Between the balance rope of a drill's quill and its spring we need a pull rod that can also be adjusted. Different tools weigh differently, so the fitter changes the spring's squeeze by a nut from below.

Zero is the underside of the spring's seat with the quill up; the rod's axis is vertical.

- Seat: 10.2 mm bore, resting on two thin M10 nuts, each 5 mm high.
- Rope: 2.5 mm thick, coming straight down to a swaged nipple 5 mm across, 39 mm above zero.
- Cap under the spring: its inner face is 24 mm below zero, and its outer face 36 below. It has a 26 mm hole, the only way in for tools. The seat lands on it when let down, and the rope then goes slack.

The pull is 427 to 844 N. The rope must not be twisted while the nut turns, and nobody may be able to wind the nuts off the rod. 120 a year.

The rod hangs from the rope and carries the spring's seat on its nuts, so it is a threaded tail with an eye on top. I turn it from C45, 94 mm long.

The head is 14 mm thick. A 5 mm cross hole takes the nipple, and a 3.5 mm hole above it lets the rope out along the axis, so the pull stays central.

The tail is M10. The thinnest section that bears the rope's pull, a 7.75 mm groove under the head, carries 844/47 = 18 N/mm².

The tail reaches 11 mm out through the cap. A screwdriver slot in its end holds the rod still while a tube spanner turns the nut, so the rope isn't twisted.

A 6 mm cross hole near the lower end takes a stop pin. Wound down, the seat lands on the cap after 24 mm and the spring's load leaves the rod. The nuts meet the pin 2 mm later and can't come off. The thread runs past that hole, and its 8.16 mm root leaves only 1.1 mm of metal on each side, 8.2 mm² in all. The spring never loads it, only the nuts when they are wound against the pin: with 3 N m held at the screwdriver they press with about 3000/(0.2 x 10) = 1500 N, which is 1500/8.2 = 183 N/mm². The same 3 N m twists the two sides, whose middles lie 3.44 mm off the axis: 3000/(8.2 x 3.44) = 106 N/mm² of shear, and together √(183² + 3 x 106²) = 259. C45 yields at about 340, which 3.9 N m would reach, so the fitter must stop turning when the nuts meet the pin.

The model, in CadQuery:

```python
"""Spring eye. The rope draws it up. A screwdriver holds it while the nut on its M10 tail is turned.
z = 0 is the seat's face under the spring, 6 above the seat's underside, from which the brief measures."""

import cadquery as cq

SNUG = 0.012
SPRING_EYE_Z = 33
SPRING_PIN_Z = -45


def thread_relief(d, pitch, shoulder, way):
    """DIN 76: the groove in which a thread ends, on that side of its shoulder."""
    root, end = d / 2 - 0.75 * pitch, shoulder + way * 2 * pitch
    return [(d / 2, end), (root, end), (root, shoulder)]


rod = (
    cq.Workplane("XZ")
    .polyline([
        (0, SPRING_PIN_Z - 8),
        (4.5, SPRING_PIN_Z - 8),
        (5, SPRING_PIN_Z - 7.5),
        *thread_relief(10, 1.5, SPRING_EYE_Z - 8, -1),
        (7, SPRING_EYE_Z - 8),
        (7, SPRING_EYE_Z + 7.5),
        (6.5, SPRING_EYE_Z + 8),
        (0, SPRING_EYE_Z + 8),
    ])
    .close()
    .revolve(360, (0, 0, 0), (0, 1, 0))
)

slot = cq.Workplane("XY", origin=(0, 0, SPRING_PIN_Z - 8)).rect(12, 2).extrude(2)
pin_hole = cq.Workplane("XZ", origin=(0, 0, SPRING_PIN_Z)).circle((6 - SNUG) / 2).extrude(5, both=True)
eye = cq.Workplane("XZ", origin=(0, 0, SPRING_EYE_Z)).circle(5 / 2).extrude(7, both=True)  # for the rope's nipple
rope_hole = cq.Workplane("XY", origin=(0, 0, SPRING_EYE_Z)).circle(3.5 / 2).extrude(8)

result = rod.cut(slot).cut(pin_hole).cut(eye).cut(rope_hole)
```
